Low in an instrument's cabinet, a toothed belt runs a few centimetres from a hanging loop of cables that moves with each lift. If the loop sways, it must not reach the belt.

- Datum: the pulley's axis on top of the base plate; x toward the other pulley, y to the back.
- The pulley's flanges are 23 mm in diameter and lie 6 to 15 mm above the base.
- The cables hang round x −42, y 0, and leave toward the back. At rest they stay beyond x −28 as far back as y 28; behind that they slant toward the belt's side, the nearest to x −8 at y 116.
- Another plate covers the drive 26 mm above the base.
- The base has M4 threads at x −11, y ±20.
- The only load is the push of a swaying cable.
- Quantity: 40 a year.

A cable's push asks for a fence, not a housing. One strip of 1.5 mm DC01 steel, laser cut, bent once and zinc plated, makes both fence and foot.

The fence stands with its outer face at x −20. That leaves 7 mm to the pulley's flange on one side and 8 mm to the resting cables on the other. It is 24 mm high, so it covers the pulley's full height and ends 2 mm under the plate above; no cable can slip over it.

It is 56 mm long, 28 mm to each side of the axis, against the flange's 11.5 mm. Behind it the cables slant across its line, so a sway lays them on its rear edge first. A square laser-cut edge there could chafe them, so the fence's edges are rounded to 0.5 mm on both faces, and its top corners to 1.5 mm. The edges are rounded in the flat, before bending and plating, and the rounding runs on along the foot's two ends.

The 16 mm foot points toward the belt, which keeps the cables' side smooth. Foot and button-head screws together are 3.7 mm high, and so pass under the pulley, which starts at 6 mm.

The model, in build123d:

```python
"""Belt guard. A fence between the belt and the loop of the furnace's cables.
It is drawn about the product's origin, where the brief's datum, the pulley's axis on top of the base plate, lies at (-42, 112, 18)."""

import math
from build123d import *

UP = (0, 0, 1)
RIGHT = (1, 0, 0)
CLEAR = {2: 2.4, 2.5: 2.9, 3: 3.4, 4: 4.5, 5: 5.5, 6: 6.6}  # ISO 273 medium
CHASSIS_SHEET = 1.5
FOOT_H = 12
BASE_T = 6
BASE_TOP = FOOT_H + BASE_T
LIFT_PLATE_Z = 44
GUARD_X, GUARD_Y, GUARD_SCREWS = -62, (84, 140), [(-53, 92), (-53, 132)]  # about the product's origin


def at(x, y, z, way=UP):
    """A place whose z axis points the given way: out of a hole, toward a screw's head."""
    return Location(Plane((x, y, z), x_dir=RIGHT if abs(way[0]) < 1e-6 else Vector(UP).cross(Vector(way)), z_dir=way))


def level(points, z, way=UP, frame=Location()):
    return [frame * at(x, y, z, way) for x, y in points]


UNDER = (Align.CENTER, Align.CENTER, Align.MAX)


def drill(places, d, deep, lead=0):
    """Holes below the places; lead is the chamfer at the mouth."""
    with Locations(*places):
        Cylinder(d / 2, deep, align=UNDER, mode=Mode.SUBTRACT)
        if lead:
            Cone(d / 2, d / 2 + lead, lead, align=UNDER, mode=Mode.SUBTRACT)


def flat(on, t, *corners):
    """One flat of a sheet piece, t thick on the inner side of its outer face. on is that face's plane, or a flange that an earlier flat gave.
    The corners run clockwise along the sharp outer edges; a third number is the angle of a bend on the edge that starts there.
    A flange's last edge is its root. Gives the new flanges, each with x along its root and y away from it."""
    plane, root = on if isinstance(on, tuple) else (on, 0)
    points = [Vector(*c[:2]) for c in corners]
    angles = [c[2] if len(c) > 2 else 0 for c in corners]
    ways = [(b - a).normalized() for a, b in zip(points, points[1:] + points[:1])]
    setbacks = [2 * t * math.tan(math.radians(a / 2)) for a in angles[:-1] + [angles[-1] or root]]
    inner = [p + (ways[k - 1] * setbacks[k] - ways[k] * setbacks[k - 1]) / ways[k - 1].cross(ways[k]).Z for k, p in enumerate(points)]
    with BuildSketch(plane) as sketch:
        Polygon(*inner[::-1], align=None)
    extrude(sketch.sketch, amount=t, dir=plane.z_dir)
    flanges = []
    for k, angle in enumerate(angles):
        if angle:
            a, b = plane.from_local_coords(inner[k]), plane.from_local_coords(inner[(k + 1) % len(inner)])
            along, up = (b - a).normalized(), plane.z_dir
            revolve(Face(Wire.make_polygon([a, b, b + up * t, a + up * t])), Axis(a + up * 2 * t, along), angle)
            flanges.append((Plane(plane.from_local_coords(points[k]), x_dir=along, z_dir=up.rotate(Axis((0, 0, 0), along), angle)), angle))
    return flanges


def leg(flange, t, wide, long, short=0):
    """A plain rectangular flange on a root that is wide long, cut short at both ends."""
    flat(flange, t, (short, 0), (short, long), (wide - short, long), (wide - short, 0))


t, (front, rear) = CHASSIS_SHEET, GUARD_Y
with BuildPart() as part:
    [fence] = flat(Plane.XY.offset(BASE_TOP), t, (GUARD_X, front, 90), (GUARD_X, rear), (GUARD_X + 16, rear), (GUARD_X + 16, front))
    leg(fence, t, rear - front, LIFT_PLATE_Z - BASE_TOP - 2)
    fillet(part.edges().filter_by(Axis.X).group_by(Axis.Z)[-1], 1.5)  # the fence's top corners
    fillet(part.edges().filter_by(Axis.Y).group_by(Axis.Z)[-1], 0.5)  # spares the cables; from the top edges it runs on round the corners, down the ends and along the foot's ends
    drill(level(GUARD_SCREWS, BASE_TOP + t), CLEAR[4], t)

result = part.part
```
